- Lets a levelling lever turn freely on the outer end of a robot's elbow shaft.
- Datum: the lever's inner face, z = 0, z pointing away from the arm.
- Lever: 15 thick, 56 mm bore, six M4 clearance holes on a 66 circle. A cap beyond it, with a 56 mm recess 2 deep, is centred by this part.
- Shaft: carries two sealed ball bearings, 47 mm outside and 12 wide, at z = −32 to −20 and 5 to 17. The cap clamps their outer rings, which a sleeve holds apart. A spacer ring behind the inner bearing has a rim 41.4 mm across, at z = −36 to −32.5.
- Arm plate: its face is at z = −44. An elbow bearing's outer ring, 47 mm outside, stands 1.5 proud of it, and its inner ring 5. The bearing needs cover from oil mist.
- Two links pull on the lever at z = −11 and −18.5, about 210 N each at rest.
- One link's edge passes about 50 mm from the axis.
- 300 a year.

Both links pull between the two bearings, so neither pull is overhung. What counts then is that the bearings and the lever share one axis. The 47 mm bore for both bearings and the 56 mm pilot for the lever are turned in one chucking.

The pilot runs through the lever and 1.8 mm into the cap, so it centres both. It ends at z = 16.8, 0.2 mm short of the floor of the cap's recess, which is at 15 + 2 = 17 mm. With the lip at z = −32 the outer bearing ends at 17 mm too, and there is no nip: each bearing may be 0.12 mm narrow, and the outer rings are then up to 0.24 mm loose. Small errors in the turned lengths can also leave the rings proud, and the cap then doesn't reach the lever. So the seat is 0.3 mm deeper, with its lip at z = −32.3, and the rings end at 16.7 mm. With the lever, the sleeve, the cap's recess and this part's 32.3 mm from shoulder to lip each held to ±0.05, the gap under the cap is at least 0.3 − 4 × 0.05 = 0.1 mm, and at most 0.3 + 0.2 + 0.24 = 0.74. It must be measured at assembly and filled with a shim ring, 42 mm inside and 47 outside, between the outer bearing and the cap. The shim is taken 0.01 to 0.02 mm thicker than the gap, which gives the nip. Grease holds it on the bearing's outer ring while the cap goes on. The inner bearing stops on a lip with a 42 mm opening.

The shaft sets the bearings' places, so the deeper seat puts this part and the lever 0.3 mm further from the arm, whose plate is then at z = −44.3. The links are at least 500 mm long and lean by about 2 minutes of arc, which their bearings allow. Past the lip the body goes on as a skirt to z = −43.8, half a millimetre from the arm plate. Its 47.6 mm bore runs 0.3 mm clear of the elbow bearing and shrouds it without touching.

The outside is 80 mm, inside the passing link's 50 mm radius, with room for six M4 threads. The material is 6061-T6 bar, as the loads are small.

The part in FreeCAD (millimetres):

```python
"""Bell hub. Its shoulder, on which the bell crank sits, is z = 0; the bearings go in from above. Its skirt shrouds the far elbow bearing."""

from math import cos, radians, sin

import FreeCAD as App
import Part
from FreeCAD import Vector

PITCH = {3: 0.5, 4: 0.7, 5: 0.8, 6: 1, 8: 1.25, 10: 1.5, 16: 2}
CORE = {3: 2.5, 4: 3.3, 5: 4.2, 6: 5, 8: 6.8, 10: 8.5, 16: 14}
LEAD_IN = 0.5
PLAY = 0.04  # comes off a spigot that slides into its seat
ELBOW_BEARING = (25, 47, 15)
BELL_BEARING = (25, 47, 12)
CHEEK_T = 20
CHEEK_GAP = 102
ARM_T = 15
ARM_GAP = 68
BEARING_LIP = 2
LINK_T = 16
LINK_GAP = 3
FORE_T = 8
FORE_GAP = 48
ELBOW_CAP = 80
ELBOW_CAP_SCREWS = (6, 66)
ELBOW_LIP = 42
ELBOW_RING_T = 7
SEAL_GAP = 0.3
BELL_T = 15
BELL_PILOT = 56
BELL_GAP = 0.5
SHIM_ROOM = 0.3  # deepens the bearings' seat, for a shim ring under the cap; the hub then sits so much further from the arm
FORE_W = FORE_GAP / 2 + FORE_T
LEVEL_W = CHEEK_GAP / 2 + CHEEK_T + LINK_GAP + LINK_T / 2  # middle of the levelling link, on the far side
BELL_W = LEVEL_W + LINK_T / 2 + LINK_GAP  # inner face of the bell crank
ELBOW_SEAT = FORE_W + ELBOW_RING_T
BELL_SEAT = ELBOW_SEAT + ELBOW_BEARING[2] + ELBOW_RING_T
BELL_END = BELL_W + BELL_T + BEARING_LIP


def polar(radius, angle):
    return Vector(radius * cos(radians(angle)), radius * sin(radians(angle)), 0)


def ring(count, circle):
    """The places of a bolt circle."""
    return [polar(circle / 2, 360 * k / count) for k in range(count)]


def section(*points):
    """Half the section of a round piece, from (diameter, z) or (diameter, z, chamfer)."""
    corners = [Vector(point[0] / 2, 0, point[1]) for point in points]
    outline = []
    for k, point in enumerate(points):
        if len(point) == 3:
            for neighbour in (corners[k - 1], corners[(k + 1) % len(corners)]):
                outline.append(corners[k] + (neighbour - corners[k]).normalize() * point[2])
        else:
            outline.append(corners[k])
    return Part.Face(Part.makePolygon(outline + outline[:1]))


def drilled(diameter, depth, place):
    return Part.makeCylinder(diameter / 2, depth, place, Vector(0, 0, -1))


def tapped(size, depth, place):
    """A thread whose core is drilled three pitches deeper."""
    return [drilled(size, depth, place), drilled(CORE[size], depth + 3 * PITCH[size], place)]


floor = BELL_SEAT - BELL_W - SHIM_ROOM
skirt = ARM_GAP / 2 + ARM_T + BELL_GAP - BELL_W - SHIM_ROOM
pilot = BELL_PILOT - PLAY
shroud = ELBOW_BEARING[1] + 2 * SEAL_GAP
top = BELL_END - BELL_W - 0.2  # the pilot runs through the bell crank into the cap

hub = section(
    (ELBOW_LIP, floor - BEARING_LIP), (shroud, floor - BEARING_LIP), (shroud, skirt, LEAD_IN), (ELBOW_CAP, skirt, 1), (ELBOW_CAP, 0, LEAD_IN), (pilot, 0), (pilot, top, LEAD_IN),
    (BELL_BEARING[1], top, LEAD_IN), (BELL_BEARING[1], floor), (ELBOW_LIP, floor),
).revolve(Vector(0, 0, 0), Vector(0, 0, 1), 360)
for place in ring(*ELBOW_CAP_SCREWS):
    for drill in tapped(4, 13, place):
        hub = hub.cut(drill)

result = hub
Part.show(result)
```
